Needed at 60,000 a year: a wheel for a low-cost servo's gear train, driven by a 10-tooth pinion of module 0.4, shifted out by 0.4 module, on an axis 9.0 mm away. It is fixed on a steel pinion of its own, whose ten module 0.5 teeth, also shifted out by 0.4 module, are topped to 5.7 mm where the wheel sits, and passes 0.7 N·m to it when the arm is blocked. A 6.7 mm shaft stands 10.75 mm from its axis, and there are 3.3 mm between the gear below and the bush above; it runs in grease at up to 240 rpm.

Nine millimetres between axes at module 0.4 leaves 35 teeth for the wheel. Shifted in by 0.4 module they measure 14.5 mm over the tips, which pass the neighbouring shaft by 0.16 mm. A larger wheel has no room.

At 0.7 N·m the teeth carry 100 N, so the face takes most of the height available, 2.7 mm. The wheel is 7075-T6, turned, broached and hobbed, because aluminium cuts quickly and the servo must be cheap. Hard anodising gives the flanks a wearing skin. The teeth are cut 0.06 mm thin, and the coating gives back 0.025 mm.

The hole is broached to the form of the pinion's topped teeth, 0.015 mm tight. Torque passes through ten flanks at about 270 N in all, roughly 22 MPa on the aluminium, and not through friction. The socket is masked during anodising, to keep its fit.

CAD program (CadQuery, mm):

```python
"""Third wheel, about its own axis; the gear below ends at z = 6.3 and the bush above begins at z = 9.6."""

from math import acos, cos, pi, radians, sin, tan
import cadquery as cq

STAGES = [(0.3, 8, 43), (0.3, 11, 49), (0.4, 10, 35), (0.5, 10, 33)]  # each stage is (module, pinion teeth, wheel teeth)
SHIFT, PRESSURE_ANGLE = 0.4, 20  # pinions are shifted out, wheels in
PINION_BACKLASH = 0.01
WHEEL_BACKLASH = {1: 0.035, 2: 0.06, 3: 0.06}  # hard anodising gives wheels 2 and 3 back 0.025
WHEEL_Z = {1: (-0.9, 0.1), 2: (0.5, 1.9), 3: (6.8, 9.5), 4: (2.3, 6.3)}  # toothed rims; 4 is the output gear
STUB_D = {1: 3.7, 2: 4.5, 3: 5.7}  # topped teeth key each pinion in its wheel, which a shoulder and a thrust face shut in
STUB_PILOT = {1: 3.2, 2: 3.8, 3: 4.8}
STUB_TIGHT = 0.015


def polar(r, angle):
    return r * cos(angle), r * sin(angle)


def tip_d(module, teeth, shift):
    return module * (teeth + 2 + 2 * shift)


def tooth_flank(module, teeth, shift, r0, r1, thinner, count=5):
    """(radius, angle from the tooth's middle) along an involute flank."""
    alpha, pitch_r = radians(PRESSURE_ANGLE), module * teeth / 2
    base_r = pitch_r * cos(alpha)
    half = (module * (pi / 2 + 2 * shift * tan(alpha)) - thinner) / (2 * pitch_r) + tan(alpha) - alpha
    radii = [r0 + (r1 - r0) * k / (count - 1) for k in range(count)]
    rolls = [acos(min(base_r / r, 1)) for r in radii]
    return [(r, half - tan(a) + a) for r, a in zip(radii, rolls)]


def tooth_gaps(module, teeth, shift, backlash, z0, z1):
    """The gaps between involute teeth, the first tooth on +x."""
    root_r, rim_r, middle = module * (teeth / 2 - 1.25 + shift), tip_d(module, teeth, shift) / 2 + 0.1 * module, pi / teeth
    start_r = max(root_r, module * teeth / 2 * cos(radians(PRESSURE_ANGLE)))
    flank = tooth_flank(module, teeth, shift, start_r, rim_r, backlash)
    left, right = [polar(r, a) for r, a in flank], [polar(r, 2 * middle - a) for r, a in flank]
    feet = polar(root_r, flank[0][1]), polar(root_r, 2 * middle - flank[0][1])
    gap = (
        cq.Workplane("XY", origin=(0, 0, z0))
        .moveTo(*feet[1])
        .threePointArc(polar(root_r, middle), feet[0])
        .lineTo(*left[0])
        .spline(left[1:], includeCurrent=True)
        .lineTo(*polar(rim_r + module, middle))
        .lineTo(*right[-1])
        .spline(right[-2::-1], includeCurrent=True)
        .close()
        .extrude(z1 - z0)
        .val()
    )
    return cq.Workplane("XY").polarArray(0, 0, 360, teeth).eachpoint(lambda place: gap.moved(place))


def stub_socket(n):
    """The section of the broach that cuts wheel n for the topped teeth of its pinion."""
    module, teeth, _ = STAGES[n]
    flank = tooth_flank(module, teeth, SHIFT, STUB_PILOT[n] / 2 - 0.05, (STUB_D[n] - STUB_TIGHT) / 2, PINION_BACKLASH + STUB_TIGHT, 3)
    tooth = [*((r, -a) for r, a in flank), (flank[-1][0], 0), *flank[::-1]]
    return [polar(r, 2 * pi * k / teeth + a) for k in range(teeth) for r, a in tooth]


n = 3

module, _, teeth = STAGES[n - 1]
z0, z1 = WHEEL_Z[n]
blank = (
    cq.Workplane("XY", origin=(0, 0, z0))
    .circle(tip_d(module, teeth, -SHIFT) / 2)
    .circle(STUB_PILOT[n] / 2)
    .extrude(z1 - z0)
)
broach = cq.Workplane("XY", origin=(0, 0, z0)).polyline(stub_socket(n)).close().extrude(z1 - z0)

result = blank.cut(broach).cut(tooth_gaps(module, teeth, -SHIFT, WHEEL_BACKLASH[n], z0, z1))
```
